- Stands between a servo motor's hot end bracket and its encoder, and slows the heat between them.
- Datum: the bracket's rear face. The encoder's spring plate must rest 4 mm behind it.
- Bracket: centring recess 33 mm across, 1.5 deep; three M3 threads on a 59 mm circle at 60°, 180° and 300°. The same screws hold the spring plate, whose tabs are 8 mm wide.
- The motor's 13 mm shaft end turns in the middle.
- Cover columns come in to 38 mm from the axis.
- Encoder mass 0.1 kg; bracket up to about 90 °C.
- 20,000 a year.

Heat and steady screw clamping together rule out a soft thermoplastic, which would creep and loosen the encoder. Phenolic holds its shape hot and conducts poorly. It is compression moulded.

Phenolic is brittle, so the screws set the outline. Each 3.4 mm hole stands in a 12 mm post, which leaves two screw diameters from its centre to the edge. The rim is 72 mm across for the same reason and clears the cover's columns by 2 mm.

Only the three posts rise to the full 4 mm. Between them the base is 2.5 mm thick, so the spring plate touches the seat at the posts alone. Little heat crosses the phenolic: 310 mm² of post at 0.3 W/m K, 4 mm long, passes about 0.02 W/K. The three steel screws bridge it, though, and their 15 mm² at 50 W/m K passes about 0.19 W/K. Past the screws only the spring plate, 0.3 mm thick, slows the heat, so the encoder's temperature must be measured on a motor at full load. A spigot of 32.84 mm, 1.3 mm high, centres the seat without bottoming in the 1.5 mm recess. The 28 mm bore leaves 7.5 mm round the turning shaft. Slight tapers on posts and bores let it leave the mould.

The model, in CadQuery:

```python
"""Encoder seat."""

import cadquery as cq

CLEAR = {3: 3.4, 4: 4.5}
BRACKET_AT = 88
TAPER_AT = 112
BRACKET_L = 20
SEAT_AT = BRACKET_AT + BRACKET_L
SEAT_D, SEAT_BASE, SEAT_BORE, SEAT_L = 72, 2.5, 28, TAPER_AT - SEAT_AT
SEAT_SPIGOT_D, SEAT_SPIGOT_H, POST_D, POST_PCD, POST_ANGLE = 33, 1.5, 12, 59, 60  # phenolic is brittle: each screw stands 2 d or more from the edge of post and rim


def section(points):
    """A half section through (radius, z), to revolve about the axis."""
    return cq.Workplane("XZ").polyline(points).close()


def at_posts(solid):
    """The solid at each of the three posts."""
    return (
        cq.Workplane("XY")
        .polarArray(POST_PCD / 2, POST_ANGLE, 360, 3)
        .eachpoint(lambda loc: solid.moved(loc))
    )


def make_encoder_seat():  # shields the encoder from the bracket's heat
    r, spigot_r, spigot_end = SEAT_D / 2, SEAT_SPIGOT_D / 2 - 0.08, 0.2 - SEAT_SPIGOT_H
    seat = section([
        (SEAT_BORE / 2, spigot_end),
        (spigot_r - 0.05, spigot_end),
        (spigot_r, 0),
        (r, 0),
        (r - 0.1, SEAT_BASE),
        (SEAT_BORE / 2 + 0.15, SEAT_BASE),
    ]).revolve(360, (0, 0, 0), (0, 1, 0))
    posts = at_posts(cq.Solid.makeCone(POST_D / 2 + 0.15, POST_D / 2, SEAT_L))
    holes = at_posts(cq.Solid.makeCone(CLEAR[3] / 2, CLEAR[3] / 2 + 0.07, SEAT_L))
    return seat.union(posts).cut(holes)


result = make_encoder_seat()
```
